A breaker truck is driven into its panel by a screw, whose nut sits on an upright cross plate. The plate alone would bend, so a stiffener behind it must carry the thrust to the chassis sides. Millimetres: x from the centre line, y back from the cover's face, z from the floor.
- Cross plate: rear face y 84.35. Chassis sides: inner faces x ±218.96. Weld beads fill the upright corners between them.
- Thrust: 8.4 kN along y, either way, at x 91, z 28, by estimate for a crank forced with 25 N m.
- Height available: z 6 to 12, under the nut.
- A blocking magnet stands on the part at z 10.76, held by M4 screws at x 42, y 96 and 136.
- M8 bolts with 13 mm heads pass up through it at x ±202, y 106.
- Indoors; 1,500 a year.

Only 6 mm of height is free, but there is depth behind the plate, so the stiffener is a flat rib lying on its side: 4.76 mm S355, laser-cut, welded to cross plate and chassis sides, and zinc-plated with them.

It works as a beam 438 mm long, loaded 128 mm from its right end. Its depth grows from 40 mm at the left, where there is little moment, to 68 mm at the screw and 80 mm at the right.

The weakest section is at the magnet's two tapped holes, where the rib is 64 mm deep. The moment there is 8.4 kN x 128/438 x 261 mm = 640 N m, which gives about 230 MPa with the rib taken alone. S235 would be at its limit; S355 has a margin.

The front corners are cut off by 4 mm to clear the weld beads. Two 17 mm holes let the M8 bolts, their heads and the key through.

CAD program (CadQuery, mm):

```python
"""Cross rib. Carries the nut's thrust into the chassis: 8.4 kN, if the truck jams and the crank is forced.

z = 0 is its underside, 6 above the floor; x and y are the brief's.
"""

import cadquery as cq


def grid(us, vs):
    return [(u, v) for u in us for v in vs]


def both(size, middle=0):
    return middle - size, middle + size


T_CASE = 3.04
T_PLATE = 4.76
T_CROSS = 6.35
RACK = (91, 28)
CHASSIS_HALF, CHASSIS_Y, CROSS_RIB, HEAD_HOLE = 222, (78, 530), (40, 80), 17
CROSS_BACK = CHASSIS_Y[0] + T_CROSS
MAGNET = (116, RACK[1])
MAGNET_FACE = RACK[0] - 17
MAGNET_SCREWS = grid([MAGNET_FACE - 32], both(20, MAGNET[0]))
CASE_BOLTS = grid(both(202), (106, 450))

half, (left, right) = CHASSIS_HALF - T_CASE, CROSS_RIB
rib = (
    cq.Workplane("XY")
    .polyline([(-half, CROSS_BACK), (half, CROSS_BACK), (half, CROSS_BACK + right), (-half, CROSS_BACK + left)])
    .close()
    .extrude(T_PLATE)
    .edges("|Z").edges("<Y").chamfer(4)  # clears the cross plate's welds
    .faces(">Z").workplane(origin=(0, 0, 0))
    .pushPoints(CASE_BOLTS).hole(HEAD_HOLE)  # for their key
    .pushPoints(MAGNET_SCREWS).hole(4)
)

result = rib
```
